This cover holds a 0.3 mm card strip down as it enters a music movement, and users push the strip in under it by hand. Let x run along the strip, y from its centreline and z from the base's underside. It lies between walls 70.4 mm apart on a shelf at z 16.8, which ends at x 22.5, and must press the card on a land at z 15.14 between x 36.1 and 47.8. A 1 mm spring wire reaches over it from the positive-y wall at x 28.7, about z 18.6 at mid-width, and pushes down with 2.5 N. It must rise 1 mm for taped joints. Wall bumps 0.7 mm high at x 13.7, z 19.3 limit that rise, and it has to get past them when fitted. Stops at x 45.7 to 46.5 (negative-y wall, reaching in 1.7 mm) and from x 47.9 (the other wall) hold it against the card's drag. A PH1 driver, for an M2.5 screw whose head reaches up to z 9.5, passes at (12.4, −28.4). It is seen and handled; 100,000 a year.

Hands and card rub this piece and it is always in view, so I use 0.5 mm 430 stainless from a progressive die, which needs no plating. It is 70.1 mm wide, 0.15 mm clear of each wall. The die leaves its edges sharp enough to cut fingers at the lip, so each piece is tumbled after the die until every edge is rounded by about 0.1 mm.

The front edge turns up at 38° into a lip, which opens a mouth about 3.7 mm high for the strip.

Three tongues, 20.2 mm apart, are cut free and bent down 18°. They drop 0.02 + 5.3 × sin 18° = 1.66 mm, just reaching the land. Tumbling rounds their tips and takes back only 0.03 mm of that, so they press even thin card.

A small catch is bent up at mid-width. Its vee holds the wire, so the 2.5 N acts near the centre and the cover doesn't tip sideways.

Two edge notches at x 26.3 let it down past the wall bumps before it slides 12.6 mm forward. A slot in one edge takes the first stop, and the rear edge meets the other. A 3.8 mm hole admits the driver only if its shank is slim, 3.5 mm at most: the usual PH1 blade is 4.5 mm thick and doesn't pass.

The part in CadQuery (millimetres):

```python
"""Upper guide. Its edges are modelled square; tumbling rounds them all by about 0.1."""

from math import cos, radians, sin, tan
import cadquery as cq


def polar(r, angle, centre=(0, 0)):
    return centre[0] + r * cos(radians(angle)), centre[1] + r * sin(radians(angle))


CHANNEL = 70.4  # takes the standard 70 mm strip
FRAME_T = 0.8
FRAME_R = 0.5
ENTRY_X = 7
WALL_ENDS = {-1: 45.2, 1: 47.4}
ACCESS, ACCESS_D = (12.4, -28.4), 3.8
TABLE_Z = 16.8
GUIDE_T, GUIDE_R, GUIDE_END, GUIDE_PLAY, PASS_X = 0.5, 0.5, 47.8, 0.15, 26.3
TONGUE_X, TONGUE_L, TONGUE_PITCH, TONGUE_ANGLE = 39, 5.3, 20.2, 18
WIRE_D = 1
WIRE_X = 28.7
WIRE_Z = 19.4
WIRE_DIP = 1.3
CATCH_Y = -0.4
CATCH_TOP = 19.1


def tab(width, length, radius, angle, t, r):
    """A bend in sheet and the flange that follows, towards +x from the middle of its start on the underside."""
    axis_z, side = (t + r, -1) if angle > 0 else (-r, 1)
    start, end = (0, axis_z), (side, axis_z)
    corner = cq.Workplane("YZ").moveTo(0, t / 2).rect(width, t).revolve(abs(angle), start, end)
    flange = (
        cq.Workplane("XY")
        .box(length, width, t, centered=(False, True, False))
        .edges("|Z and >X")
        .fillet(radius)
        .rotate((0, 0, axis_z), (0, side, axis_z), abs(angle))
    )
    return corner.union(flange)


def wire_z(y):
    return WIRE_Z - ((CHANNEL + FRAME_T) / 2 - y) * tan(radians(WIRE_DIP))


t, r, half = GUIDE_T, GUIDE_R, CHANNEL / 2 - GUIDE_PLAY
tongue_w, window_w, window_l, relief = 5.6, 7.7, 7.9, 1.2
catch_w, catch_window, catch_relief, vee_angle = 4.4, (6.5, 4), 0.3, 30
notch = FRAME_T + 0.2

guide = (
    cq.Workplane("XY", origin=(0, 0, TABLE_Z))
    .moveTo((ENTRY_X + GUIDE_END) / 2, 0)
    .rect(GUIDE_END - ENTRY_X, 2 * half)
    .extrude(t)
    .edges("|Z and >X")
    .fillet(0.4)
    .moveTo(WALL_ENDS[-1] + FRAME_R + FRAME_T / 2, -half)
    .slot2D(3.6 + notch, notch, 90)
    .cutThruAll()
    .pushPoints([(PASS_X, side * (half + 0.8)) for side in (-1, 1)])  # these pass the dimples as it is put in
    .circle(1.5)
    .cutThruAll()
    .pushPoints([ACCESS])
    .circle(ACCESS_D / 2)
    .cutThruAll()
)

window = (
    cq.Workplane("XY")
    .box(window_l, window_w, t, centered=(False, True, False))
    .edges("|Z and <X")
    .fillet(0.5)
    .edges("|Z and >X")
    .fillet(1.3)
    .cut(cq.Workplane("XY").box(relief, tongue_w, t, centered=(False, True, False)))
)
for k in (-1, 0, 1):
    guide = guide.cut(window.translate((TONGUE_X - relief, k * TONGUE_PITCH, TABLE_Z)))

window = (
    cq.Workplane("XY")
    .box(*catch_window, t, centered=(True, False, False))
    .edges("|Z")
    .fillet(0.25)
    .cut(cq.Workplane("XY").box(catch_w, catch_relief, t, centered=(True, False, False)))
)
guide = guide.cut(window.translate((WIRE_X, CATCH_Y - catch_relief, TABLE_Z)))

# Entry lip
lip = tab(2 * half, 5.7, 2.5, 38, t, r).rotate((0, 0, 0), (0, 0, 1), 180)
guide = guide.union(lip.translate((ENTRY_X, 0, TABLE_Z)))

# Tongues that press the strip down on the table's land
tongue = tab(tongue_w, TONGUE_L, 1.2, -TONGUE_ANGLE, t, r)
for k in (-1, 0, 1):
    guide = guide.union(tongue.translate((TONGUE_X, k * TONGUE_PITCH, TABLE_Z)))

# Low catch, with a wide vee for the wire spring
catch = (
    tab(catch_w, CATCH_TOP - (TABLE_Z + t + r), 0.4, 90, t, r)
    .rotate((0, 0, 0), (0, 0, 1), 90)
    .translate((WIRE_X, CATCH_Y, TABLE_Z))
)
vee = wire_z(CATCH_Y + r) - WIRE_D / 2 / cos(radians(vee_angle))
vee_cut = (
    cq.Workplane("XZ", origin=(WIRE_X, 1, 0))
    .polyline([(0, vee), polar(catch_w, vee_angle, (0, vee)), polar(catch_w, 180 - vee_angle, (0, vee))])
    .close()
    .extrude(2)
    .edges("|Y and <Z")
    .fillet(WIRE_D / 2)
)
guide = guide.union(catch.cut(vee_cut))

result = guide
```
